A 95 g lithium pack, 68 mm long and 19 mm high, lies in a table-top box, and this part keeps it down when the box is carried or turned over. Two posts stand 76 mm apart, centred on the pack's length, and end 2 mm above its top. Each takes a 2.9 mm screw with a 5.5 mm head. Two foam pads, 10 x 12 mm and 3 mm thick, stick to the underside 27 mm either side of the middle and press on the pack. Nothing hard may touch the cells. 30,000 a year.

The posts end above the pack, so a flat strap is enough and needs no bends. I cut it from 2 mm ABS sheet on a steel-rule die, which saves a mould. ABS also can't short the cells if a sleeve wears through.

The strap is 12 mm wide, as wide as the pads, with round ends and an overall length of 88 mm. Two 3.3 mm holes, 76 mm apart, clear the screws and leave over 4 mm of sheet beside each.

Screwed down, it squeezes the 3 mm pads into the 2 mm gap, so they hold the pack without rattle and give way if it swells slightly. Turned over, the pack's weight puts 0.47 N on each pad, 11 mm from a screw. That is 5 N mm on a section of 8 mm³, or 0.6 MPa, so the foam's own push is the larger load.

The part in CadQuery (millimetres):

```python
"""Battery plate."""

import cadquery as cq

CLEAR_D = 3.3
BOSS_D = 6
PACK_L = 68
PLATE_T = 2
PLATE_W = 12
PACK_SPAN = PACK_L + BOSS_D + 2

holes = (-PACK_SPAN / 2, PACK_SPAN / 2)

strap = (
    cq.Workplane("XY")
    .slot2D(PACK_SPAN + PLATE_W, PLATE_W)
    .extrude(PLATE_T)
    .pushPoints([(x, 0) for x in holes])
    .circle(CLEAR_D / 2)
    .cutThruAll()
)

result = strap
```
